The end of a ball screw carries a thrust bearing of 6 mm bore, and beyond it an M6 x 0.5 tail 5.5 mm long. Design the nut that clamps the bearing's inner ring and stays put at 6,000 rpm, with thrust reversing up to 3,400 N. The inner ring's face ends at 12 mm in diameter; the outer ring, which stands still, starts at 16.5 mm. A fixed cover leaves a pocket 16 mm in diameter and 6.4 mm deep from the bearing's face. After tightening, a key can reach the nut only through a radial hole 3.5 mm from that face. One is needed per axis, 1,000 a year.

Reversing thrust can work a plain nut loose, so this one is locked by two radial M3 set screws with brass tips. They face each other, which keeps it balanced at speed. Their holes lie 3.5 mm from the nose, in line with the key's way in.

The nut is turned from C45, with nose and thread in one chucking, so the nose runs true. The nose is 11.5 mm across and 0.5 mm high and touches only the inner ring. About 70 mm² of contact gives 49 MPa at 3,400 N.

At 15 mm in diameter and 6 mm long it clears the pocket by 0.5 mm round the rim and 0.4 mm at the end. The wall of 4.5 mm hides a 4 mm set screw completely. Two spanner slots, 3 mm wide and 1.5 mm deep, lie at right angles to the set screws, because they would otherwise cut into those holes.

The part in FreeCAD (millimetres):

```python
"""Locknut. Slotted M6 x 0.5 nut with two radial set screws. Its nose is z = 0."""

import FreeCAD as App
import Part
from FreeCAD import Vector

EDGE_BREAK = 0.3
END_SET_Y = 21
FIXED_BEARING, FIXED_Y = (6, 19, 12, 12, 16.5), 5.5
FIXED_END = FIXED_Y + FIXED_BEARING[2]  # the bearing's face that the nose meets, from the same datum as END_SET_Y, the key's hole
LOCKNUT_D, LOCKNUT_L, LOCKNUT_NOSE = 15, 6, (11.5, 0.5)  # runs 0.4 clear of the floor of the cover's pocket
SPANNER_SLOT, SLOT_REACH = (3, 1.5), 2.5
LOCK_SCREW_AT = END_SET_Y - FIXED_END


def turned(outline):
    """A solid of revolution about z, from its corners (radius, z)."""
    points = [Vector(r, 0, z) for r, z in outline]
    face = Part.Face(Part.makePolygon(points + points[:1]))
    return face.revolve(Vector(0, 0, 0), Vector(0, 0, 1), 360)


def spanner_slots(d):
    """Two slots in the rim of a round nut, on its y axis."""
    r = SPANNER_SLOT[0] / 2
    straight = SLOT_REACH - r
    slots = []
    for y in (-d / 2, d / 2):
        a, b = Vector(r, y - straight, 0), Vector(r, y + straight, 0)
        c, e = Vector(-r, y + straight, 0), Vector(-r, y - straight, 0)
        slots.append(Part.Face(Part.Wire([
            Part.LineSegment(a, b).toShape(),
            Part.Arc(b, Vector(0, y + SLOT_REACH, 0), c).toShape(),
            Part.LineSegment(c, e).toShape(),
            Part.Arc(e, Vector(0, y - SLOT_REACH, 0), a).toShape(),
        ])))
    return slots


bore, nose, rim = FIXED_BEARING[0] / 2, LOCKNUT_NOSE[0] / 2, LOCKNUT_D / 2
locknut = turned([(bore, 0), (nose, 0), (nose + LOCKNUT_NOSE[1], LOCKNUT_NOSE[1]), (rim - EDGE_BREAK, LOCKNUT_NOSE[1]), (rim, LOCKNUT_NOSE[1] + EDGE_BREAK),
                  (rim, LOCKNUT_L - EDGE_BREAK), (rim - EDGE_BREAK, LOCKNUT_L), (bore, LOCKNUT_L)])
for slot in spanner_slots(LOCKNUT_D):
    slot.translate(Vector(0, 0, LOCKNUT_L - SPANNER_SLOT[1]))
    locknut = locknut.cut(slot.extrude(Vector(0, 0, SPANNER_SLOT[1])))
locknut = locknut.cut(Part.makeCylinder(3 / 2, LOCKNUT_D, Vector(-LOCKNUT_D / 2, 0, LOCK_SCREW_AT), Vector(1, 0, 0)))

result = locknut
Part.show(result)
```
